A 40 mm chime speaker lies face down in a ring seat, on a foam ring that has to stay squeezed by 1 mm to seal it; allow 10 N for the foam's push. This part holds the speaker there from behind. With the speaker's axis as datum, its back is a flat 18 mm across, level with the ends of two 6.2 mm bosses that stand 27 mm to either side and are bored for 2.9 mm tapping screws. There is 13 mm of free height behind for 5 mm to either side of the line between the bosses, the place is dry, and 50,000 are needed each year.

The seat already locates the speaker sideways, so a flat strip across its back is enough. The bosses end level with the speaker, so the strip needs no bends.

It must not sag, or the foam loses its squeeze. In 1 mm galvanised steel, 9 mm wide, 10 N in the middle of a 54 mm span bends it 10 x 54³ / (48 x 200,000 x 0.75) = 0.2 mm. The stress is 135 / 1.5 = 90 MPa. ABS of the same size would bend some 80 times as far.

The strip is 63 mm long, so 4.5 mm remains beyond each hole's centre. The holes are 3.2 mm, clear of the screws. One stroke of a compound die pierces and blanks it. Its corners are rounded to 2 mm, which spares the die and the speaker's wires.

CAD program (OpenSCAD, mm):

```openscad
// Speaker strap.

$fn = 96;

clear_d = 3.2;
strap_w = 9;
strap_l = 63;
strap_span = 54;
plate_r = 2;
sheet_t = 1;
eps = 0.01;

module plate(w, h, t, r) {
    linear_extrude(t)
        offset(r = r)
            square([w - 2 * r, h - 2 * r], center = true);
}

difference() {
    plate(strap_w, strap_l, sheet_t, plate_r);

    // holes
    for (side = [-1, 1])
        translate([0, side * strap_span / 2, -eps])
            cylinder(d = clear_d, h = sheet_t + 2 * eps);
}
```
